At the top of each guard post on a cleanroom robot, an end piece joins the tube to a flat roof bar. The tube is 13 mm outside and 7 mm inside, and the piece is welded into it. The bar is 12 mm wide and 12 mm thick; its underside lies 41 mm above the tube's end, and an M5 x 20 screw comes down through it on the tube's axis. The bar can push the piece sideways with 55 N at its middle height. While that screw is tightened, a spanner must be able to hold the post. With four posts to a machine, 480 pieces are made yearly.

Everything lies on one axis, so the head is turned from 304 bar, which welds to stainless tube. A plug 6.9 mm across and 12 mm long centres it in the tube. Above it the body matches the tube's 13 mm, so that the weld can be polished flush.

The top is a disc of 15 mm, wider than the bar, 41 mm above the tube's end. It is tapped M5 for 10 mm; the screw uses 8 of them. Two flats, 11 mm across and 8 mm high, are milled into the body for the spanner.

Between body and disc the head narrows to a neck of 10 mm. At its lower end the push acts 24 mm away: 55 x 24 / 98 mm³ = 13 MPa.

The model, in CadQuery:

```python
"""Post head."""

import cadquery as cq

PITCH = {3: 0.5, 4: 0.7, 5: 0.8, 6: 1, 8: 1.25, 12: 1.75}
TUBE_D = 13
TUBE_WALL = 3
PLUG_L = 12
TUBE_TOP = 864
POST_NECK, POST_FLATS = (21, 36), 11  # over the tube's end
ROOF_Z = 899
ROOF_T = 6
ROOF_TOP = ROOF_Z + ROOF_T

plug, height = TUBE_D / 2 - TUBE_WALL - 0.05, ROOF_TOP - TUBE_TOP
head = (
    cq.Workplane("XZ")
    .polyline([
        (0, -PLUG_L),
        (plug, -PLUG_L),
        (plug, 0),
        (TUBE_D / 2, 0),
        (TUBE_D / 2, POST_NECK[0]),
        (5, POST_NECK[0] + 2),
        (5, POST_NECK[1]),
        (7.5, POST_NECK[1]),
        (7.5, height),
        (0, height),
    ])
    .close()
    .revolve(360, (0, 0), (0, 1))
)

# spanner flats
flats = (
    cq.Workplane("XY", origin=(0, 0, 5))
    .pushPoints([(0, side * (POST_FLATS + TUBE_D) / 2) for side in (-1, 1)])
    .rect(2 * TUBE_D, TUBE_D)
    .extrude(8)
)
head = head.cut(flats)

# M5 thread, with its core drilled three pitches deeper
head = head.faces(">Z").workplane().hole(5, 10)
head = head.faces(">Z").workplane().hole(round(5 - PITCH[5], 1), 10 + 3 * PITCH[5])

result = head
```
